A robot's shoulder has a domed plastic cover over its reducer, and the joint between cover and column must keep out wash water (IP67).

From the shoulder axis: the column's face is flat and machined, and reaches about 88 mm out, but only 85.5 mm at the lower front. The reducer's flange, 150 mm across, sits on the same face in the middle. Six M4 screws pass on a 164 mm circle, at 30° and every 60°, each inside a steel sleeve of 6 mm outside diameter. Those sleeves hold the cover's rim exactly 1 mm off the face. The rim is printed, so it is less flat than the metal.

I need the seal for that gap. It will be taken off and refitted at repairs. 100 a year, plus spares.

With a printed rim, the seal has to follow small waves at low force, so it is closed-cell EPDM foam. Open cells would soak through. It is cut flat from sheet.

The sheet is 1.5 mm thick, and the 1 mm gap squeezes it by a third. The sleeves set that gap, so the fitter can't crush it.

The bore is 152 mm, 1 mm clear of the reducer's flange all round. The outside is 175 mm, which uses the full width of the machined face. That makes a band 11.5 mm wide. At the lower front, between two screws, the ring stands out of the joint by up to 2 mm. The fitter trims that flush, and the 9.5 mm left there still seals. The six holes are 6 mm, the size of the sleeves, so the foam closes round them. They leave 3 mm of foam on the inside and 2.5 mm on the outside, enough for the ring to be handled without tearing.

The part in CadQuery (millimetres):

```python
"""Far gasket."""

import math
import cadquery as cq

GASKET = 1.5
LIMITER = {3: (3.2, 4.5, 6), 4: (4.3, 6, 4)}
SIX = [30 + 60 * k for k in range(6)]
UNIT_40_FLANGE = 150
FAR_GASKET_D = 175
FAR_PCD = 164
FAR_ANGLES = SIX


def polar(pcd, angles):
    return [(pcd / 2 * math.cos(math.radians(a)), pcd / 2 * math.sin(math.radians(a))) for a in angles]


outside = FAR_GASKET_D
bore = UNIT_40_FLANGE + 2
screws = polar(FAR_PCD, FAR_ANGLES)
hole = LIMITER[4][1]

gasket = (
    cq.Workplane("XY")
    .circle(outside / 2)
    .circle(bore / 2)
    .pushPoints(screws)
    .circle(hole / 2)
    .extrude(GASKET)
)

result = gasket
```
